- Meters natural gas to the burner of a water heater and aims it into the mixing tube.
- Heat input wanted: 9 to 11 kW at 12.5 mbar. Gas: 37 MJ/m³, relative density 0.6.
- It screws into a tube holder with an inside 1/8 NPT thread, 7.5 mm deep. Datum: the holder's end face.
- The jet should leave 7 mm in front of that face, in the plane of the mixing tube's mouth and on its axis.
- The holder sits loosely in a clipped bracket, so the gas joint must be tight by itself, without clamping anything.
- Fitters change it with an ordinary spanner. The holder is 15 mm in diameter.
- Warm room air; no load beyond tightening.
- 100,000 a year.

The hole comes first. At 12.5 mbar the gas leaves at about 58 m/s. A 2.7 mm hole has 5.73 mm², and with a flow factor of 0.83 passes 0.28 L/s, or about 10 kW. A hole 0.1 mm larger would add 7.5 %, so it is drilled to size.

Brass C360 turns and drills cleanly and doesn't rust. The part is made from 12 mm hexagon bar and parted off, so the spanner flats come with the stock and fit within the holder's 15 mm.

The 1/8 NPT taper seals with sealant after about 6 mm of engagement. The hexagon then still stands 3 mm off the holder, so nothing is clamped. With its 4 mm height the jet leaves 7 mm in front of the holder, as asked.

Behind the jet is a 5 mm bore with a conical end. It leaves only about 3 mm of fine hole to drill and leads the gas in smoothly. A 2 mm relief under the hexagon gives the threading tool its run-out, and a 1 mm chamfer starts the thread.

The part in FreeCAD (millimetres):

```python
"""Orifice. Its hexagon stands on z = 0, the thread points down; it seals on its taper, with sealant, and clamps nothing."""

import math

import FreeCAD as App
import Part
from FreeCAD import Vector

JET_THREAD = 10.29
JET_D, ORIFICE_HEX, ORIFICE_H, ORIFICE_L, ORIFICE_BORE = 2.7, 12, 4, 9, (5, 9)  # 10 kW at 5 in of water
ORIFICE_RELIEF = 2
ORIFICE_EDGE = 1


def turned(points):
    """A solid of revolution about z, from its (radius, z) corners."""
    corners = [Vector(x, 0, z) for x, z in points]
    profile = Part.Face(Part.makePolygon(corners + corners[:1]))
    return profile.revolve(Vector(0, 0, 0), Vector(0, 0, 1), 360)


def hexagon(flats, z0, z1):
    radius = flats / 2 / math.cos(math.radians(30))
    angles = [math.radians(60 * i) for i in range(6)]
    corners = [Vector(radius * math.cos(a), radius * math.sin(a), z0) for a in angles]
    return Part.Face(Part.makePolygon(corners + corners[:1])).extrude(Vector(0, 0, z1 - z0))


r, root = JET_THREAD / 2, JET_THREAD / 2 - ORIFICE_EDGE
thread = turned([(0, 0), (root, 0), (root, -ORIFICE_RELIEF), (r, -ORIFICE_RELIEF), (r, ORIFICE_EDGE - ORIFICE_L), (root, -ORIFICE_L), (0, -ORIFICE_L)])
jet = Part.makeCylinder(JET_D / 2, 40, Vector(0, 0, -20))
bore, depth = ORIFICE_BORE[0] / 2, ORIFICE_BORE[1] - ORIFICE_L
drilled = turned([(0, -ORIFICE_L), (bore, -ORIFICE_L), (bore, depth), (0, depth + 0.6 * bore)])

result = hexagon(ORIFICE_HEX, 0, ORIFICE_H).fuse(thread).cut(jet).cut(drilled).removeSplitter()
Part.show(result)
```
